- Last gear of a toy's gearbox: it is to turn 2.2 times slower than its pinion, and drives a clutch.
- Pinion: 10 teeth, module 0.8, 25° pressure angle, profile shift +0.25, axis 12.8 mm away.
- Datum: the gear's underside, which runs on a fixed boss.
- A fixed 2 mm steel pin on the axis reaches 6.5 mm up, ±0.5.
- The lid has an 8.2 mm bore from 4.75 to 6.9 mm up.
- The clutch has a 5.45 mm square hole with 0.5 mm corners, from 7.3 to 11.9 mm up. It must not slip on the gear.
- A cup's floor lies 12.1 mm up.
- Torque: up to 0.5 N m when the clutch skips, at 16 rpm; greased.
- Needed: 200,000 a year.

A ratio of 2.2 needs 22 teeth. A shift of -0.25 balances the pinion's and keeps the centres at 12.8 mm. The worst torque puts 500 / 8.8 = 57 N on the teeth, so the face is 4.5 mm wide and the roots are fully rounded.

Above the teeth stands an 8 mm journal for the lid's bore, and then a 5.5 mm square. The square is 0.05 mm larger than the clutch's hole, so the clutch presses on. At 0.5 N m it carries about 500 / (0.208 x 5.5³) = 14 MPa in shear. It ends 0.2 mm below the cup's floor.

The bore is 2.1 mm and 7.2 mm deep, enough for the longest pin. Above that only a 1.5 mm hole continues, so the pin cannot climb out.

Acetal suits a greased gear that slides on steel and ABS. Teeth, journal and square all draw along the axis, so one simple mould forms them.

The model, in FreeCAD:

```python
"""Output gear."""

import FreeCAD as App
import Part
from FreeCAD import Vector
from math import acos, cos, degrees, pi, radians, sin, tan

PLAY = 0.2  # between moulded pieces

COARSE = 0.8
OUTPUT_Z = 22
SHIFT = 0.25
BACKLASH = 0.12
PRESSURE = 25
OUTPUT_FACE = 4.5
GEAR_BORE = 2.1
LEVELS = (0, 3.4, 6.3, 10.1)  # undersides of the three compound gears and of the output gear
BOX_Z = (-7.9, 17)
SHAFT_FOOT = -5.4
SHAFT_LENGTH = 22
PIN_TOLERANCE = 0.5
JOURNAL = 8
SQUARE = 5.5
CUP_Z = (17.3, 22.2, 23.8)


def polar(r, angle):
    return Vector(r * cos(radians(angle)), r * sin(radians(angle)), 0)


def pin(d, z0, z1):
    """A round post of diameter d on the axis, from z0 to z1."""
    return Part.makeCylinder(d / 2, z1 - z0, Vector(0, 0, z0))


def spline(points):
    curve = Part.BSplineCurve()
    curve.interpolate(points)
    return curve.toShape()


def teeth(module, count, shift):
    """The face of an involute gear with full-round roots, and a tooth on +x."""
    pitch, angle = module * count / 2, radians(PRESSURE)
    base = pitch * cos(angle)
    tip, foot, root = (pitch + module * (shift + k) for k in (0.95, -0.95, -1.3))

    def involute(r):
        a = acos(min(base / r, 1))
        return tan(a) - a

    half = (pi * module / 2 + 2 * shift * module * tan(angle) - BACKLASH * (0.3 if shift > 0 else 0.7)) / (2 * pitch) + involute(pitch)
    flank = [(r, degrees(half - involute(r))) for r in (foot + (tip - foot) * k / 4 for k in range(5))]
    edges = []
    for k in range(count):
        up = [polar(r, 360 * k / count - a) for r, a in flank]
        down = [polar(r, 360 * k / count + a) for r, a in flank]
        following = polar(foot, 360 * (k + 1) / count - flank[0][1])
        edges += [
            spline(up),
            Part.LineSegment(up[-1], down[-1]).toShape(),
            spline(down[::-1]),
            Part.Arc(down[0], polar(root, 360 * (k + 0.5) / count), following).toShape(),
        ]
    return Part.Face(Part.Wire(edges))


top, end = BOX_Z[1] + 0.2 - LEVELS[3], CUP_Z[1] - 0.2 - LEVELS[3]

gear = teeth(COARSE, OUTPUT_Z, -SHIFT).extrude(Vector(0, 0, OUTPUT_FACE))

square = Part.makeBox(SQUARE, SQUARE, end - top, Vector(-SQUARE / 2, -SQUARE / 2, top))
square = square.makeFillet(0.6, [e for e in square.Edges if abs(e.Vertexes[0].Z - e.Vertexes[-1].Z) > 1])
square = square.makeChamfer(0.4, [e for e in square.Edges if e.CenterOfMass.z > end - 0.01])

gear = gear.fuse(pin(JOURNAL, 1, top)).fuse(square).removeSplitter()
gear = gear.cut(pin(GEAR_BORE, -1, SHAFT_FOOT + SHAFT_LENGTH + PIN_TOLERANCE + PLAY - LEVELS[3]))
gear = gear.cut(pin(1.5, 0, end + 1))

result = gear.removeSplitter()
Part.show(result)
```
